A small motor drives a gear train through this part at up to 19,300 rpm, with 16 mN·m at stall. The motor's knurled 1.5 mm shaft stands 2.7 mm out of its nose, and the mating steel wheel, 8.7 mm away, has 49 teeth of module 0.3 with a shift of -0.45 and lies 1.45 to 2.45 mm from the nose, floating 0.2 mm; the speed must drop about 5.4 times. The motor is fitted with the part already on it, through a 4.6 mm hole under a ceiling 3.0 mm from the nose, and 20,000 are made a year in a greased, closed case.

The reduction gives 49 / 5.4 = 9 teeth. At module 0.3 the standard centre distance is already 8.7 mm, so the shift must cancel the wheel's: +0.45. That also thickens the roots of so small a pinion.

The tip is 3.57 mm across, which leaves 0.5 mm all round in the 4.6 mm hole. The length is 2 mm, flush with the shaft's end, and covers the wheel's 1 mm face with 0.25 mm to spare above and 0.75 mm below.

At stall the teeth see 16 mN·m / 1.35 mm = 12 N, which free-cutting brass bears. Brass also lets the knurled shaft bite into the 1.45 mm bore, so a press fit is enough. The rim between bore and tooth root is 0.38 mm. The part is turned and hobbed from bar.

The part in CadQuery (millimetres):

```python
"""Motor pinion. Its end toward the motor lies on z = 0, 0.7 mm from the motor's nose."""

import math
import cadquery as cq

STAGES = [(0.3, 9, 0.45, 49, -0.45, 0.05), (0.3, 13, 0.6, 44, -0.07, 0.03), (0.3, 10, 0.45, 47, 0.08, 0.025), (0.5, 11, 0.55, 32, -0.35, 0.02)]
PINIONS = [(module, teeth, shift, 0) for module, teeth, shift, *_ in STAGES]
PRESSURE_ANGLE, ROOT_FILLET = 20, 0.3  # the fillet's least height, in modules
MOTOR_PINION_L = 2
MOTOR_PINION_BORE = 1.45


def polar(radius, degrees):
    return radius * math.cos(math.radians(degrees)), radius * math.sin(math.radians(degrees))


def tip_diameter(gear):
    module, teeth, shift, _ = gear
    return module * (teeth + 2 + 2 * shift)


def root_radius(gear):
    module, teeth, shift, _ = gear
    return module * (teeth / 2 - 1.25 + shift)


def flank(gear):
    """One involute flank from the root fillet to the tip, as (radius, degrees from the tooth's middle)."""
    module, teeth, shift, backlash = gear
    pressure, pitch = math.radians(PRESSURE_ANGLE), module * teeth / 2
    base = pitch * math.cos(pressure)
    start, tip = max(base, root_radius(gear) + ROOT_FILLET * module), tip_diameter(gear) / 2
    thickness = module * (math.pi / 2 + 2 * shift * math.tan(pressure)) - backlash
    involute = lambda angle: math.tan(angle) - angle
    half = lambda r: math.degrees(thickness / 2 / pitch + involute(pressure) - involute(math.acos(min(base / r, 1))))
    return [(r, half(r)) for r in (start, (start + tip) / 2, tip)]


def gear_outline(gear):
    """An involute spur gear with round roots and one tooth on +x."""
    teeth = gear[1]
    (start, foot), (middle, waist), (tip, crest) = flank(gear)
    root, step = root_radius(gear), 360 / teeth
    outline = cq.Workplane("XY").moveTo(*polar(start, -foot))
    for k in range(teeth):
        a = k * step
        outline = (
            outline
            .threePointArc(polar(middle, a - waist), polar(tip, a - crest))
            .threePointArc(polar(tip, a), polar(tip, a + crest))
            .threePointArc(polar(middle, a + waist), polar(start, a + foot))
            .threePointArc(polar(root, a + step / 2), polar(start, a + step - foot))
        )
    return outline.close()


bore = cq.Workplane("XY").circle(MOTOR_PINION_BORE / 2).extrude(MOTOR_PINION_L)
pinion = gear_outline(PINIONS[0]).extrude(MOTOR_PINION_L).cut(bore)

result = pinion
```
